If a robot's column runs away, this piece ends the turn. It hangs from the turning casting and hits an upright steel post on the base.

Zero is the casting's underside. Above it is a blind bore of 52, 95 deep. A screw with a point of 5.5 × 4 enters it from the side, 62 up, and must keep the piece from falling out. The post is 40 across and its top is 58 below zero. The lever that carries the post has its upper face at 85 below, and the piece must pass over it. The base leaves room to draw the piece out downward at one place only: over a hollow in its side, 62 wide and open outward, with its floor 183 below zero.

One crash brings 4.4 kJ. The casting's bore can take a bending moment of 10 kN m, no more. The piece may be scrapped by the crash, but a fitter must be able to pull it out and put in a new one. Plan for 200 a year plus spares.

With the moment capped at 10 kN m, the energy has to go into angle, so the dog is meant to bend. That calls for a soft, ductile steel with a known yield. S355 at this thickness yields at about 335 MPa. A hardened pin would stay straight and overload the bore.

A bar of 51.8 all the way down would overload it too. At its yield it gives 335 × 51.8³ / 6 = 7.8 kN m, but steel hardens as it bends, toward its tensile strength, which is 470 to 630 MPa for S355. The moment then climbs to between 10.9 and 14.6 kN m, up to 46% over the 10. So the 80 below the bore are turned down to 44, with a radius of 3 at the shoulder. The dog bends under that radius, 3 below the mouth, and at 630 MPa it takes 630 × 44³ / 6 = 8.9 kN m there. The post pushes 58 below the mouth, so the mouth gets 8.9 × 58 / 55 = 9.4; with 45 it would get 10.1. At 335 MPa the bend takes 4.8, and the energy is used up after 4.4 / 4.8 = 0.92 rad, or 53°; the bent end then still reaches about 8 past the post's top. The 9.4 leaves only 6%, and a bent bar doesn't neck, so its outer fibres can pass even the tensile strength. Bend one dog from each melt of steel on a press, the first before any is fitted: it must reach 53° without a crack and stay under 10 kN m at the mouth, or that melt is not used.

It is a turned bar, 175 long: 95 of 51.8 in the bore and 80 of 44 below. That overlaps the post by 22 and clears the lever by 5. A clearance of 0.2 lets it slide in and out by hand, once the column is turned so that the dog stands over the hollow: its 175 go into the 183 there. A bent dog is first turned in its bore until its end points outward.

The screw's point lies in a groove 6 wide and 3.5 deep, so the dog needs no turning to line up. The groove sits 59 to 65 up, well inside the bore and away from the mouth, where the bending is greatest.

The part in CadQuery (millimetres):

```python
"""Stop dog."""

import cadquery as cq

LEAD = 1  # lead-in of seats and spigots
DOG = 52
DOG_H = 80
DOG_DEEP = 95
DOG_PLAY = 0.2
DOG_GROOVE = (62, 6, 3.5)
DOG_NECK = (44, 3)  # below the bore, where the dog bends: diameter, and radius at the shoulder

DOG_R = (DOG - DOG_PLAY) / 2
NECK_R = DOG_NECK[0] / 2


def make_stop_dog():
    at, width, deep = DOG_GROOVE
    shoulder = DOG_NECK[1]
    dog = (
        cq.Workplane("XZ")
        .moveTo(0, DOG_DEEP)
        .lineTo(DOG_R - LEAD, DOG_DEEP)
        .lineTo(DOG_R, DOG_DEEP - LEAD)
        .lineTo(DOG_R, 0)
        .lineTo(NECK_R + shoulder, 0)
        .tangentArcPoint((NECK_R, -shoulder), relative=False)
        .lineTo(NECK_R, 2 - DOG_H)
        .lineTo(NECK_R - 2, -DOG_H)
        .lineTo(0, -DOG_H)
        .close()
        .revolve(360, (0, 0, 0), (0, 1, 0))
    )
    groove = (
        cq.Workplane("XY", origin=(0, 0, at - width / 2))
        .circle(DOG / 2)
        .circle(DOG_R - deep)
        .extrude(width)
    )
    return dog.cut(groove)


result = make_stop_dog()
```
